- Flat base that stiffens a thin clear canopy and carries the blocks by which the hatch is screwed to the fuselage.
- It lies on the fuselage's deck plane. Datum: the canopy's front edge; the canopy is 383 mm long.
- The canopy's inner wall is about 204 mm apart at the front and 173 mm at the rear, following the fuselage's plan.
- Six screw blocks, three a side, centred 27.5, 226.5 and 366.5 mm behind the datum. Each is 16 mm wide, with its inner face 9.5 mm inside the fuselage's outer face. They hang below the deck plane and rise 3 mm above it.
- Load: slipstream on the canopy, and lifting by hand.
- It should hide little of the cockpit.
- Yearly need: 150.

This is a flat ring, so I laser-cut it from 3 mm plywood, which brings its top level with the blocks. The outline follows the canopy's inside with 0.1 mm left for glue at the frame's top edge. The canopy's wall leans in as it rises and the cut edge is square, so the gap widens downward, to about 1.5 mm at the deck plane some 200 mm behind the datum. It therefore needs a gap-filling glue.

The opening's edge lies 16 mm inside the fuselage's outer face. Each block stands in a notch 16.2 mm wide that reaches 9.7 mm in from that face, so 6.3 mm of rim still runs past it. The notch locates the block and gives it glue on three sides.

The front bar is 15 mm wide. The rear one is 24 mm, so that the last pair of notches is backed by the bar and not only by the 6.3 mm rim. The middle is left open for looks and weight.

The part in CadQuery (millimetres):

```python
"""Canopy frame.

x runs forward, y to the left and z up. The canopy's front edge is at x = -172.5 and the deck plane at z = 160.
"""

from math import asin, atan, cos, degrees, sin, sqrt, tan
import cadquery as cq

SKIN = 0.5
PLY = 3
THICK = 6
PLAY = 0.2
GLUE = 0.1
BIG = 3000
HALF, TAIL_HALF, KNEE, KNEE_R, TAIL, TOP = 103, 8.1, -440, 2000, -1177, 160
HATCH_FRONT, HATCH_REAR = -172, -556  # the hatch's two ends
CANOPY_ROWS = [(HATCH_FRONT - 0.5, 42, 0.97), (-220, 42, 0.97), (-270, 43, 0.97), (-320, 52, 0.85), (-370, 88, 0.6), (-425, 121, 0.6), (-490, 130, 0.6),
               (HATCH_REAR + 0.5, 122, 0.6)]  # x, height, fullness
CANOPY_WALL = 0.5
BLOCK = (36, 16, THICK)
CANOPY_SCREW_X = (-200, -399, -539)
TAPER = atan((HALF - TAIL_HALF) / (KNEE - TAIL))
BEND = KNEE + KNEE_R * tan(TAPER / 2)  # where the straight side starts to curve in


def side_at(x):
    """The fuselage's left side at a station: its y, and its turn in radians."""
    run = max(BEND - x, 0)
    turn = min(asin(run / KNEE_R), TAPER)
    return HALF - KNEE_R * (1 - cos(turn)) - (run - KNEE_R * sin(turn)) * tan(turn), turn


def plan(inset, front, rear):
    """The fuselage seen from above, between two stations around the bend."""
    def bend_y(x):
        return HALF - KNEE_R + sqrt((KNEE_R - inset) ** 2 - (BEND - x) ** 2)

    half, middle = HALF - inset, (BEND + rear) / 2
    return (
        cq.Workplane("XY", origin=(0, 0, TOP))
        .moveTo(front, -half)
        .lineTo(front, half)
        .lineTo(BEND, half)
        .threePointArc((middle, bend_y(middle)), (rear, bend_y(rear)))
        .lineTo(rear, -bend_y(rear))
        .threePointArc((middle, -bend_y(middle)), (BEND, -half))
        .close()
    )


def hood(x, height, fullness, inset=0):
    """Section of the canopy."""
    half, top = side_at(x)[0] - inset, TOP + height - inset
    return (
        cq.Workplane("YZ", origin=(x, 0, 0))
        .bezier([(half, TOP), (half * fullness, top), (0, top)])
        .bezier([(0, top), (-half * fullness, top), (-half, TOP)])
        .close()
        .val()
    )


def hooded(rows, inset=0):
    return cq.Solid.makeLoft([hood(*row, inset=inset) for row in rows])


(front, *_), (rear, *_) = CANOPY_ROWS[0], CANOPY_ROWS[-1]
level = cq.Face.makePlane(BIG, BIG, (0, 0, TOP + PLY), (0, 0, 1))
outline = hooded(CANOPY_ROWS, CANOPY_WALL + GLUE).intersect(level)
part = (
    cq.Workplane(obj=outline)
    .faces()
    .extrude(-PLY, combine=False)
    .cut(plan(16, front - 15, rear + 24).extrude(PLY))
)
for x in CANOPY_SCREW_X:
    y, turn = side_at(x)
    notch = (
        cq.Workplane("XY")
        .box(BLOCK[1] + PLAY, 2 * (SKIN + PLY + THICK + PLAY), BIG)
        .rotate((0, 0, 0), (0, 0, 1), degrees(turn))
        .translate((x, y, 0))
    )
    part = part.cut(notch).cut(notch.mirror("XZ"))

result = part
```
